Lid wanted for the sensor room at the back of a servo motor, 5,000 a year. Repairers take it off to reach the encoder, so it should come away with a screwdriver and survive being dropped.

It lies on four lands at (±28, ±16) mm from the shaft axis, each with an M3 thread. A foam seal round the edge pushes back lightly. Half a millimetre below the lid is the encoder, which must not be touched if somebody leans on the motor.

The cast housing under it measures 65.3 mm across flats at this end. In each corner is a recess; its flanks leave the flats 19.9 mm from their middle and meet at (22.5, 22.5). The corners beside it are rounded to 3.1 mm, its root to 3.4 mm. The lid must not overhang this edge.

Lid and screw heads together may take 5 mm. The hall is dusty, with occasional drips.

A flat plate is enough, since the lands already set its height. I stamp it from 5052 aluminium, which doesn't rust under drips and needs no paint. Tumbling takes off the burr that would cut a repairer's fingers.

With only 0.5 mm above the encoder, the lid must be stiff. At 2 mm it bends by about 0.12 mm under 100 N in the middle, taken as a beam 64.6 mm wide over 56 mm. With M3 pan heads of 2.4 mm it takes 4.4 of the 5 mm.

The outline repeats the housing's shape, slightly smaller: 64.6 mm across flats, about 0.35 mm inside the casting's edge on each side. Its corner recesses follow those of the housing.

Four holes of 3.4 mm give the M3 screws 0.2 mm of play all round. A lid of 65 mm across flats would have only 0.15 mm at the edge, and screwed down off centre it could overhang the casting by about 0.05 mm. At 64.6 mm it stays about 0.15 mm inside even then. The pattern is symmetrical, so the lid fits either way up and either way round.

The model, in build123d:

```python
"""Rear cover. A flat lid over the sensor room"""

import math
from build123d import *

FLANGE = 66
FLAT_HALF = 20.2  # where a flat would meet the flank of a corner recess
RECESS_ROOT = 22.8  # where the two flanks of a recess would meet
EDGE_R = 3.5
ROOT_R = 3
M3_CLEAR = 3.4
LOBE = (16, 28)  # the middle of a lobe beside a corner recess
COVER_INSET, COVER_T = 0.7, 2  # the inset takes up the casting's draft and the screws' play


def polar(radius, angle):
    return radius * math.cos(math.radians(angle)), radius * math.sin(math.radians(angle))


def turned(point, angle):
    x, y = polar(1, angle)
    return point[0] * x - point[1] * y, point[0] * y + point[1] * x


TIES = [turned(LOBE, a) for a in (0, 90, 180, 270)]
SPARE_LOBES = [turned((-LOBE[0], LOBE[1]), a) for a in (0, 90, 180, 270)]
COVER_SCREWS = TIES[1::2] + SPARE_LOBES[1::2]


def outline_corners(inset=0):
    """The body's twelve corners before rounding: x, y and the radius of each."""
    lean = math.atan2(RECESS_ROOT - FLAT_HALF, FLANGE / 2 - RECESS_ROOT)
    flat, edge = FLANGE / 2 - inset, FLAT_HALF - inset * math.tan(math.pi / 4 - lean / 2)
    root = RECESS_ROOT - inset / (math.cos(lean) + math.sin(lean))
    quarter = [((flat, edge), EDGE_R - inset), ((root, root), ROOT_R + inset), ((edge, flat), EDGE_R - inset)]
    return [(*turned(point, a), r) for a in (0, 90, 180, 270) for point, r in quarter]


def rounded(corners):
    """A face through corners (x, y, radius)."""
    with BuildSketch() as face:
        Polygon(*[c[:2] for c in corners], align=None)
        for x, y, r in corners:
            if r:
                fillet(face.vertices().sort_by_distance((x, y, 0))[0], r)
    return face.sketch


with BuildPart() as cover:
    with BuildSketch():
        add(rounded(outline_corners(COVER_INSET)))
        with Locations(*COVER_SCREWS):
            Circle(M3_CLEAR / 2, mode=Mode.SUBTRACT)
    extrude(amount=COVER_T)

result = cover.part
```
